The lower cover of a square warehouse robot hides wheels and chassis and carries the bumpers. Heights are above the ground; sideways positions are from the middle of a face, seen from outside.

- Continues an upper cover 780 square with 100 mm corner radii. Surrounds a chassis floor 774 square with 97 mm corners.
- Reaches from 25 up to a ledge at 94.
- Front and rear: a bumper rail with M4 screws at 80 and 240 each way, height 37.5, and a lead in a 7 mm sleeve at -198, for an 8 mm hole.
- Front: a camera 76 wide, from 53.5 upward.
- Rear: a battery door 342 wide, from 52 upward; two charging blocks 64 x 30, fixed to the chassis, at 215 each way, height 70; a charging socket for a 22.3 mm hole at 272, height 72.
- Takes knocks from feet and carts.
- 200 a year; no press tool.

Without a press tool, a closed ring with four round corners is best made from one strip. Every opening is laser cut while it is flat; then the corners are rolled and one weld closes it. The strip is about 2.94 m long and 69 mm high.

DC01 rolls well. At 2 mm it resists knocks and leaves 1 mm between cover and chassis floor all round.

Camera and door openings run out through the top edge, because both units reach up to the ledge or past it. They are 77 and 344 wide, which gives half a millimetre and one millimetre a side. Under them, bands of 28 and 26 mm keep the ring whole.

The charging blocks sit on the chassis, not on the cover. Their windows are therefore 1.5 mm larger on every side, so the cover can be set to even gaps.

All openings lie in the flat faces, clear of the rolled corners.

The model, in build123d:

```python
"""Skirt. z = 0 is its lower edge, 25 above the ground; +x is the front."""

from build123d import *

SIDE, CORNER = 780, 100
HALF = SIDE / 2
CLEARANCE = 25
SKIRT_TOP = 96
SHEET = 2
CAMERA_W = 76
CAMERA_LOW = 53
BUMPER_H = 25
RAIL_SCREWS = (-240, -80, 80, 240)
BUMPER_LEAD = 198
LEAD_HOLE = 8
PANEL_HOLE = 22.3
DOOR_W = 344
DOOR_LOW = 51
CHARGE_Y = 215
CHARGE_Z = 70
CHARGE_BLOCK = (64, 30)
CHARGE_GAP = 1.5
CHARGE_SOCKET = (272, 72)
CLEAR = {3: 3.4, 4: 4.5, 5: 5.5, 6: 6.6, 8: 9}  # ISO 273 clearance holes
BUMPER_Z = CLEARANCE + BUMPER_H / 2


def band(side, corner, wall):
    with BuildSketch() as ring:
        RectangleRounded(side, side, corner)
        RectangleRounded(side - 2 * wall, side - 2 * wall, corner - wall, mode=Mode.SUBTRACT)
    return ring.sketch


def wall(turn, z=0):
    """The outside of a cover as one sees it: 0 is the robot's right side, 90 the front, 270 the rear."""
    return Plane(Rot(0, 0, turn) * Pos(0, -HALF, z) * Rot(90, 0, 0))


def skirt_openings():
    """The openings of front and rear, drawn at their height above the ground."""
    with BuildSketch() as bumper:
        with Locations(*[(u, BUMPER_Z) for u in RAIL_SCREWS]):
            Circle(CLEAR[4] / 2)
        with Locations((-BUMPER_LEAD, BUMPER_Z)):
            Circle(LEAD_HOLE / 2)
    with BuildSketch() as front:
        add(bumper.sketch)
        with Locations((0, CAMERA_LOW)):
            Rectangle(CAMERA_W + 1, SKIRT_TOP - CAMERA_LOW, align=(Align.CENTER, Align.MIN))
    with BuildSketch() as rear:
        add(bumper.sketch)
        with Locations((0, DOOR_LOW)):
            Rectangle(DOOR_W, SKIRT_TOP - DOOR_LOW, align=(Align.CENTER, Align.MIN))
        with Locations((CHARGE_Y, CHARGE_Z), (-CHARGE_Y, CHARGE_Z)):
            RectangleRounded(*(side + 2 * CHARGE_GAP for side in CHARGE_BLOCK), 3)
        with Locations(CHARGE_SOCKET):
            Circle(PANEL_HOLE / 2)
    return {90: front.sketch, 270: rear.sketch}


with BuildPart() as skirt:
    extrude(band(SIDE, CORNER, SHEET), SKIRT_TOP - SHEET - CLEARANCE)
    for turn, openings in skirt_openings().items():
        extrude(wall(turn, -CLEARANCE) * openings, -SHEET, mode=Mode.SUBTRACT)

result = skirt.part
```
